- Job: covers the live upper contacts of a three-pole fuse switch and holds its arc plates. 12,000 a year.
- Datum: centreline x, fuse middle y, base front edge z = 0. Poles at x = 0 and ±82.
- Base: side walls 246 mm apart inside; partitions between the poles at x = ±41, which end behind the shroud at z = -2.5; 5 mm catch holes at y = 118.5, z = -15. Spare hinge stops, from x = ±115.7 out to the walls and y = 83 to 93, reach forward to z = 0. The shroud comes off with a screwdriver.
- Jaws: y = 41.5 to 77.5, tips at z = -3.
- Fuses swing forward past y = 39.7. Their 6 mm blades reach up to y = 75.2 and back to z = -34.5.
- Arc plates: four per pole, 23 mm wide, 1.5 mm thick, at y = 44 to 86, with 1.1 mm side barbs at the lower end, the first 8 mm before the jaw. Gas must not blow at the operator.
- Cover: fuse seats reach back to z = 24 within 19 mm of each pole. Openings at x = ±100.5, y = 74, face near z = 46, are for sealing. Detent tongues at x = ±120 to ±123, y = 49 to 78.5, reach back to z = -9.
- Cables come from below, or from above with the base hung the other way up; they then pass through the shroud's end wall, one entry per pole.
- No finger may reach a jaw; up to +55 °C.

Fingers, arc gas and a tool-free fit all meet here, so I mould the shroud in PA6-GF30 V0, which insulates and still flexes at the catches.

Its edge lies at y = 39.8, just clear of the swinging fuse. Blade slots widen with the draft from 7 mm at the back to about 8 mm at the front, enough for a 6 mm blade but not for a finger.

A hood over each jaw rises to z = 22.5, 1.5 mm behind the fuse seats. A slide pulled towards the fuses forms its chamber and the plate grooves. These taper from 2.6 mm at the mouth to 1.7 mm at the end, so the 1.5 mm plates go in easily and sit closely. Notches in the hood's sides hold the plates. A duct above the chamber turns the gas to the rear.

Two eyes with 3.2 mm holes at z = 49 stand through the cover for a seal. Barriers at x = ±41 separate the poles.

The model, in FreeCAD:

```python
"""Upper shroud."""

import math
import FreeCAD as App
import Part
from FreeCAD import Vector

HALF = 125
POLES = (-82, 0, 82)
WALL, THIN, PLAY, DRAFT = 2.5, 1.8, 0.3, 0.55
JAW_IN = 41.5
JAW_W = 36
JAW_Y = JAW_IN + JAW_W / 2
CU_W = 36
BASE_END = 127.5
RIM_END = 124.5
RIM_STEP = -25
INSIDE = HALF - 2
PARTITION_X, PARTITION_TOP, BAY = 41, 25, 39.8
CATCH_Y = 118.5
CATCH_Z = -15
CATCH_LEDGE = 1.8
FIN_BACK = -91
TOP_RIB = 104
ARM_X = (114.5, 120.3)
UPPER_END, LOWER_END, STEP, STEP_Z, SHROUD_BACK, SPUR = 163.5, 134.5, 5, -19.5, -93, 4
CHANNEL, CHANNEL_LIP, SHROUD_X = (25.5, 37.5), -31, 122.3
GUARD_X, GUARD_END, GUARD_KNEE, GUARD_BACK, GRILLE = 17.5, 53, -28, -52, (23, 30.5)
BLADE_SLOT, SLOT_BACK = 3.5, -36
ENTRY_X, SCORE_X, OUTER_SCORE, SCORES = 20.5, 13.5, 108.5, [-24.5 - 10.5 * i for i in range(4)]
HOOD_X, HOOD_END, HOOD_TOP, HOOD_FLOOR = 14, 102, 22.5, 2
ARC_X = 11.5
ARC_IN = 44
ARC_END = 86
ARC_T = 1.5
ARC_PLATES = [5.8 + 4.2 * i for i in range(4)]
EYE_X, EYE_Y, EYE_Z = 100.5, 74, 49
COVER_LOW = -90.5
COVER_BACK = 2.5
FACE = 45
UNDER = FACE - WALL
RECESS_X = 85.5


def rect(x0, x1, y0, y1):
    return [(x0, y0), (x1, y0), (x1, y1), (x0, y1)]


def both(side):
    """The whole of a symmetric outline, from its right side."""
    return [(-x, y) for x, y in reversed(side)] + list(side)


def pair(right):
    return [right, right.mirror(Vector(0, 0, 0), Vector(1, 0, 0))]


def at_poles(shape):
    return [shape.translated(Vector(p, 0, 0)) for p in POLES]


def block(x, y, z, width, depth, height):
    """A box around its centre."""
    return Part.makeBox(width, depth, height, Vector(x - width / 2, y - depth / 2, z - height / 2))


def upright(outline, y):
    """The points of a view from above (x, z), at y."""
    return [Vector(x, y, z) for x, z in outline]


def polygon(points):
    return Part.Face(Part.makePolygon(points + points[:1]))


def drafted(points, way, angle=DRAFT):
    """Extrudes an outline, narrowing it by the draft."""
    up = Vector(way).normalize()
    area = sum(a.cross(b).dot(up) for a, b in zip(points, points[1:] + points[:1]))
    if area < 0:
        points = points[::-1]
    inset = way.Length * math.tan(math.radians(angle))
    tip = []
    for a, b, c in zip(points[-1:] + points[:-1], points, points[1:] + points[:1]):
        m = up.cross(b - a).normalize()
        n = up.cross(c - b).normalize()
        tip.append(b + way + (m + n) * (inset / (1 + m.dot(n))))
    faces = [polygon(points[::-1]), polygon(tip)]
    for i in range(len(points)):
        faces.append(polygon([points[i - 1], points[i], tip[i], tip[i - 1]]))
    return Part.Solid(Part.Shell(faces))


def wall(outline, root, tip, angle=DRAFT):
    """A drafted wall or pocket from z = root to z = tip."""
    return drafted([Vector(x, y, root) for x, y in outline], Vector(0, 0, tip - root), angle)


def across(outline, x0, x1):
    """A side view (y, z), extruded from x0 to x1."""
    return polygon([Vector(x0, y, z) for y, z in outline]).extrude(Vector(x1 - x0, 0, 0))


def shroud_room(end):
    """The hollow behind a shroud's end wall, right half."""
    inner, tongue, low, high = HALF - THIN, SHROUD_X - 1, end - STEP - THIN, end - THIN
    room = wall(rect(-5, tongue, RIM_END - 5, low), SHROUD_BACK, -WALL)
    room = room.fuse(wall(rect(-5, CHANNEL[0] - 0.8, RIM_END, high), SHROUD_BACK, STEP_Z - WALL))
    x = CHANNEL[1] + 0.8
    side = [(x, RIM_END), (tongue, RIM_END), (tongue, BASE_END + 1), (inner, LOWER_END - THIN)]
    if end > LOWER_END:
        room = room.fuse(wall(side + [(inner, low), (x, low)], SHROUD_BACK, -WALL))
        side.append((inner, high))
    room = room.fuse(wall(side + [(x, high)], SHROUD_BACK, STEP_Z - WALL))
    return room.removeSplitter()


def entry_slits(end):
    """Vent slits: two in each of the three cable entries, and one beyond them on each side."""
    places = [(p + s * SCORE_X, -73) for p in POLES for s in (1, -1)] + [(OUTER_SCORE, -74), (-OUTER_SCORE, -74)]
    return [block(x, end - 2, z, 1.8, 4, 13) for x, z in places]


def guard_face(edge):
    return [(edge, 0), (BAY + 0.25, GUARD_KNEE), (BAY, GUARD_BACK)]


def jaw_guard(edge):
    """A shield between jaw and fuse, and on each side a grille for the draught along the pole."""
    room = across([(max(edge + 1.2, JAW_IN + 0.7), -WALL), (JAW_IN - 0.2, -31), (JAW_IN - 0.45, GUARD_BACK),
                   (JAW_Y, GUARD_BACK), (JAW_Y, -WALL)], -GUARD_X, GUARD_X)
    room = room.common(wall(rect(THIN - GUARD_X, GUARD_X - THIN, 0, JAW_Y), GUARD_BACK, -WALL))
    guard = across(guard_face(edge) + [(JAW_Y, GUARD_BACK), (JAW_Y, 0)], -CU_W, CU_W)
    guard = guard.common(wall(rect(-GUARD_X, GUARD_X, 0, GUARD_END), 0, GUARD_BACK))
    guard = guard.cut(room)
    bars = [wall(rect(x - 1.1, x + 1.1, edge, GUARD_END), -WALL, GUARD_BACK) for x in (s * x for x in GRILLE for s in (1, -1))]
    return guard.fuse(bars)


def shroud(end, edge):
    """The shroud without its hoods, barriers and eyes: front plate, end wall with cable entries, rims, jaw guards and catches."""
    rim, step, barb = RIM_END + PLAY, end - STEP, CATCH_Z + CATCH_LEDGE - 0.15
    part = across([(rim, 0), (step - PLAY, 0), (step, STEP_Z), (end, STEP_Z), (end, SHROUD_BACK), (BASE_END + PLAY, SHROUD_BACK),
                   (BASE_END + PLAY, RIM_STEP + PLAY), (rim, RIM_STEP + PLAY)], 0, HALF)
    part = part.fuse(across(rect(rim, BASE_END + 1, FIN_BACK, 0), 0, SHROUD_X))  # tongue inside the base wall
    part = part.removeSplitter().cut(shroud_room(end))
    slot_x, slot_y = ARM_X[0] - 0.5, -COVER_LOW + WALL  # room beside the plate for the cover's detent tongues and the base's spare hinge stops
    plate = wall([(0, edge), (slot_x, edge), (slot_x, slot_y), (SHROUD_X, slot_y), (SHROUD_X, rim), (0, rim)], 0, -WALL, 0)
    part = part.fuse(plate).removeSplitter()
    arm = wall(rect(SHROUD_X - 1.6, SHROUD_X, CATCH_Y - 3.5, CATCH_Y + 3.5), -WALL, CATCH_Z - 4)  # catch arm and barb
    hook = polygon(upright([(SHROUD_X - 0.4, CATCH_Z - 3.5), (INSIDE + 0.6, CATCH_Z + 0.6), (INSIDE + 0.6, barb),
                            (SHROUD_X - 0.4, barb)], CATCH_Y - 1.5)).extrude(Vector(0, 3, 0))
    part = part.fuse(arm).fuse(hook).removeSplitter()
    a, b = CHANNEL  # T-slot and socket for a terminal cover
    part = part.cut(drafted(upright(rect(a + 1.9, b - 1.9, SHROUD_BACK + WALL, 0), end), Vector(0, -STEP, 0), 1))
    part = part.cut(wall(rect(a, b, step, end - 1.2), STEP_Z, CHANNEL_LIP))
    part = part.cut(wall(rect(112.5, 119.5, step, step + 2.2), STEP_Z, STEP_Z - WALL, 0))
    spur = drafted(upright(rect(a - 0.5, a + 1.7, -70.5, -63.5), end), Vector(0, SPUR, 0), 4)
    right, left = pair(part.fuse(spur).removeSplitter())
    part = right.fuse(left).removeSplitter()
    part = part.fuse(at_poles(jaw_guard(edge))).removeSplitter()
    scores = []  # score lines, along which the cable entries are cut out
    for p in POLES:
        for x in (-ENTRY_X, -SCORE_X, SCORE_X, ENTRY_X):
            scores.append(block(p + x, end - 0.35, (STEP_Z + SHROUD_BACK) / 2, 1, 0.7, STEP_Z - SHROUD_BACK))
        for z in SCORES:
            scores.append(block(p, end - 0.35, z, 19, 0.7, 1.2))
    for s in (1, -1):
        scores.append(block(s * OUTER_SCORE, end - 0.35, -59, 1, 0.7, 68))
        for x in (112.5, 116.5, 120.5):
            scores.append(block(s * x, end - 0.35, -84, 1, 0.7, 14))
    part = part.cut(scores)
    part = part.cut([block(p + x, end - STEP / 2, STEP_Z, 1, STEP, 1.4) for p in POLES for x in (-ENTRY_X, ENTRY_X)])
    return part.cut(entry_slits(end)).removeSplitter()


def blade_slots(end):
    """A slot for each fuse blade."""
    return [wall(rect(p - BLADE_SLOT, p + BLADE_SLOT, BAY - 2, end), SLOT_BACK, HOOD_TOP, -DRAFT) for p in POLES]


def chute_rooms():
    """Arc chambers: a channel too narrow for a finger, with a groove for each plate."""
    room = drafted(upright(rect(-4.6, 4.6, HOOD_FLOOR - 1, HOOD_TOP - 2), BAY), Vector(0, ARC_END + WALL + 1 - BAY, 0))
    x, t = ARC_X + 0.65, (ARC_T + 1.1) / 2
    grooves = [drafted(upright(rect(-x, x, z - t, z + t), BAY), Vector(0, ARC_END - BAY, 0)) for z in ARC_PLATES]
    return at_poles(room.fuse(grooves).removeSplitter())


def chute_ducts():
    """Ducts that turn each chamber's gas to the rear, between the partitions and away from the hand."""
    duct = across([(JAW_IN + 1, -WALL), (JAW_IN + 1.2, HOOD_FLOOR), (ARC_END + WALL, HOOD_FLOOR), (ARC_END + WALL + PLAY, HOOD_TOP - 2),
                   (HOOD_END, HOOD_TOP - 2), (HOOD_END, -WALL)], -HOOD_X, HOOD_X)
    duct = duct.common(wall(rect(WALL - HOOD_X, HOOD_X - WALL, 0, HOOD_END - WALL), -WALL, HOOD_TOP))
    return at_poles(duct)


def make_upper_shroud():
    # sealing eye
    eye = across([(EYE_Y - 10, 0), (EYE_Y + 8, 0), (EYE_Y + 3.2, 38), (EYE_Y + 3, EYE_Z + 4), (EYE_Y - 4.6, EYE_Z + 4), (EYE_Y - 4.8, 38)],
                 EYE_X - 3, EYE_X + 3)
    eye = eye.makeFillet(3.6, [e for e in eye.Edges if e.CenterOfMass.z > EYE_Z + 3 and e.BoundBox.XLength > 5])
    eye = eye.cut(Part.makeCylinder(1.6, 6, Vector(EYE_X - 3, EYE_Y - 0.8, EYE_Z), Vector(1, 0, 0)))
    eye = eye.common(wall(rect(EYE_X - 1.8, EYE_X + 1.8, 0, RIM_END), 0, EYE_Z + 5))
    eye = eye.fuse(wall(rect(EYE_X, EYE_X + 10, EYE_Y - 2.2, EYE_Y + 0.6), 0, UNDER - 1)).removeSplitter()  # rib against knocks

    upper = shroud(UPPER_END, BAY).fuse(pair(eye))
    frame = RECESS_X  # the closed cover rests on this frame
    upper = upper.fuse(wall(both([(frame - 2, 140.5), (frame - 2, 105), (frame, 105), (frame, 142.5)]), 0, COVER_BACK))
    hoods, notches = [], []
    for p in POLES:  # hoods of the arc chutes
        hoods.append(wall(rect(p - HOOD_X, p + HOOD_X, BAY, HOOD_END), 0, HOOD_TOP))
        for x in (p - HOOD_X, p + HOOD_X):  # notches for the barbs of the plates
            notches.append(wall(rect(x - 2.3, x + 2.3, ARC_IN - 0.4, ARC_IN + 3), HOOD_TOP, HOOD_FLOOR + 2))
    upper = upper.fuse(hoods).removeSplitter().cut(notches)
    # barriers between the poles, up to the cover's ribs
    upper = upper.fuse([wall(rect(x - 1.1, x + 1.1, BAY + 1.5, TOP_RIB), 0, PARTITION_TOP) for x in (-PARTITION_X, PARTITION_X)])
    upper = upper.removeSplitter().cut(chute_rooms() + chute_ducts())
    upper = upper.cut(blade_slots(JAW_IN + JAW_W))
    return upper.removeSplitter()


result = make_upper_shroud()
Part.show(result)
```
